Needed: the upper surface of a drone's left wing. Datum: x outward from the centreline, y aft of the inboard leading edge, z up from the chord.

- It runs from x 136.5 to the tip at x 1430. The chord is 335 mm as far as x 880; from there the leading edge sweeps back to y 128 at the tip.
- The section is rounded ahead of y 238, then straight from z 24 down to 1.3 at y 335.
- It meets the lower skin at z 0.
- Ribs support it, at most 164 mm apart. A spar lies under it at y 238 to 252, outboard of x 880.
- Behind that spar the aileron takes over.
- Nine 2 mm hinge screws pass into the spar, in threes about x 929, 1140 and 1351.
- A 4 mm tube leaves the nose at x 857, z 3.6.
- At 4 g the mean air load is 900 Pa.
- Sun and rain; 30 a year.

A surface 1.3 m long with a smooth nose is quick to form from ABS sheet over one tool, and 30 a year would not repay a mould for injection. The split at the chord line leaves no undercut.

I check the thickness in the widest bay. Taken as a flat strip, 900 Pa over 164 mm bends a 1.1 mm skin with 15 MPa, against a yield near 40 MPa for ABS. The curve of the nose helps further.

After forming, a router trims the edge, taking 0.09 mm off at the seam for glue. It also cuts away everything behind y 252.2 outboard of x 880, for the aileron. The inner corner of that notch has a 3 mm radius, so that no crack starts there.

The hinge screws get 2.2 mm clearance holes, since they hold in the spar. The tube passes through 4.2 mm in the nose.

CAD program (CadQuery, mm):

```python
"""Left upper wing skin."""

import math
import cadquery as cq

BOND = 0.05  # glue line
HALF_SEAM = 0.09
SLIP = 0.2  # play in laser-cut and drilled holes
SPAN, STUB, KINK = 2860, 136, 880
HINGE_LINE = 253
STATIONS = ((STUB + 0.5, 0), (KINK, 0), (SPAN / 2, 128))  # x, leading edge
CAMBER, THICKNESS = 0.04, 0.15
SPAR, FLAP = 15, 82
UPPER, EDGE, SKIN = 24, 1.3, 1.1
HINGE_GAP = 0.8
NOTCH_R = 3
PITOT_X = 857
PITOT_Z = 3.6
PITOT_D = 4
AILERON_HINGES = (929, 1140, 1351)
KNUCKLE = 1.7
SCREWS = ((-9, 7.5), (0, 10.5), (9, 7.5))
HINGE_CLEAR = 2.2


def wedge(behind, inset=0.0):
    """Height of the upper face so far behind the hinge line."""
    slope = (UPPER - EDGE) / (SPAR + FLAP)
    return UPPER - slope * (behind + SPAR) - inset * math.hypot(1, slope)


def nose_height(lead, along):
    """A NACA four-digit section, stretched in height to meet the wedge."""

    def naca(length):
        u = length / (HINGE_LINE + FLAP - lead)
        half = 5 * THICKNESS * (0.2969 * u ** 0.5 - 0.126 * u - 0.3516 * u ** 2 + 0.2843 * u ** 3 - 0.1015 * u ** 4)
        return half + CAMBER * (1 - ((u - 0.4) / (0.4 if u < 0.4 else 0.6)) ** 2)
    return naca(along) / naca(HINGE_LINE - SPAR - lead) * wedge(-SPAR)


def nose_points(lead, inset):
    length = HINGE_LINE - SPAR - lead
    points = [(lead + inset, 0)]
    for k in range(1, 10):
        v, w = (length * (f / 10) ** 2 for f in (k, k - 0.01))
        y, z = lead + v, nose_height(lead, v)
        dy, dz = v - w, z - nose_height(lead, w)
        run = math.hypot(dy, dz)
        points.append((y + inset * dz / run, z - inset * dy / run))
    return points + [(lead + length, wedge(-SPAR, inset))]


def outline(x, lead):
    """The skin's section, from the leading edge to the trailing edge and back."""
    outer, inner = (nose_points(lead, inset) for inset in (0, SKIN))
    rear = HINGE_LINE + FLAP
    return (
        cq.Workplane("YZ", origin=(x, 0, 0))
        .spline(outer, parameters=list(range(len(outer))))
        .lineTo(rear, wedge(FLAP))
        .lineTo(rear, wedge(FLAP, SKIN))
        .lineTo(*inner[-1])
        .spline(inner[::-1], parameters=list(range(len(inner))))
        .close()
        .val()
    )


def panel_skin():
    shell = cq.Solid.makeLoft([outline(x, lead) for x, lead in STATIONS], True)
    below = (
        cq.Workplane("XY", origin=(0, 0, HALF_SEAM - 50))
        .box(2 * SPAN, 2000, 50, centered=(True, True, False))
    )
    return cq.Workplane(obj=shell).cut(below)


def notch(start):
    """The cut-out for a control surface: behind the trailing edge, at the hinge line, past the tip."""
    past = SPAN / 2 + 20
    front = HINGE_LINE - HINGE_GAP
    rear = HINGE_LINE + FLAP + 20
    return (
        cq.Workplane("XY", origin=(start, front, -50))
        .box(past - start, rear - front, 100, centered=False)
        .edges("|Z and <X and <Y")
        .fillet(NOTCH_R)
    )


top_slope = math.degrees(math.atan(wedge(0) - wedge(1)))
axis_height = wedge(0) + KNUCKLE / math.cos(math.radians(top_slope)) + BOND

skin = panel_skin().cut(notch(KINK))

# the fixed leaves' screw holes, square to the upper face
for x in AILERON_HINGES:
    screws = (
        cq.Workplane("XY", origin=(x, HINGE_LINE, axis_height))
        .transformed(rotate=(-top_slope, 0, 0))
        .workplane(offset=-KNUCKLE)
        .pushPoints([(sx, -sy) for sx, sy in SCREWS])
        .circle(HINGE_CLEAR / 2)
        .extrude(2.5, both=True)
    )
    skin = skin.cut(screws)

pitot = (
    cq.Workplane("XZ", origin=(PITOT_X, 0, PITOT_Z))
    .circle((PITOT_D + SLIP) / 2)
    .extrude(8, both=True)
)

result = skin.cut(pitot)
```
